Job: the upright neck through which a robot's 16 litre disinfectant tank is filled from a canister. Heights are from the tank's top face.

The tank is HDPE with a 4 mm wall and a 43.2 mm hole; the neck is to be joined to it for good, without a gasket. Above it, a 6 mm plate with a 50 mm hole lies from 26 to 32. It is lowered over the neck at assembly. The deck's sheet lies from 36.3 to 38.3 and holds a rubber grommet of 47 mm bore, which must seal round the neck. The cap has an M48 × 2 thread 14 mm deep; its lower edge is at 40.5 when it is shut, and it closes on the neck's rim, inward of 45.4 mm diameter. Leave at least 30 mm clear for the spout. The liquid may be dilute hydrogen peroxide. 200 a year.

Since the neck is welded to an HDPE tank, it has to be HDPE too. At 200 a year I turn it from bar: a mould with a thread would cost far more than the lathe time.

One diameter, 48 mm, serves three neighbours. It carries the cap's M48 × 2 thread, it passes the plate's 50 mm hole with 1 mm all round, and it stretches the 47 mm grommet enough to seal. A collar wider than 50 mm, anywhere higher than 26 mm, would stop the plate from coming down to its place.

The neck rises 54.5 mm above the tank, so its rim meets the cap's seat 14 mm above the cap's edge. The top 14 mm are threaded. The 1.3 mm chamfer there starts the thread and leaves a flat rim out to 45.4 mm. The bore is 38 mm, well over the spout's 30, and leaves a 5 mm wall under the thread's crests.

Below, a 43 mm spigot fills the tank's 4 mm wall and centres the neck, while the shoulder above it rests on the tank for welding.

The part in CadQuery (millimetres):

```python
"""Filler neck."""

import cadquery as cq

TOP_Z = 737
CAP_LIFT = 3.5
CAP_BORE_H = 14
NECK_D = 48
NECK_BORE = 38
NECK_SPIGOT = 43
TANK_WALL = 4
TANK_TOP = 700
NECK_TOP = TOP_Z + CAP_LIFT + CAP_BORE_H


def turned(*points):
    """A solid of revolution about z from its half section (r, z)."""
    return cq.Workplane("XZ").polyline(points).close().revolve(360, (0, 0), (0, 1))


bore, spigot, r, top = NECK_BORE / 2, NECK_SPIGOT / 2, NECK_D / 2, NECK_TOP - TANK_TOP

result = turned((bore, -TANK_WALL), (spigot - 0.5, -TANK_WALL), (spigot, 0.5 - TANK_WALL), (spigot, 0), (r, 0), (r, top - 1.3), (r - 1.3, top), (bore, top))
```
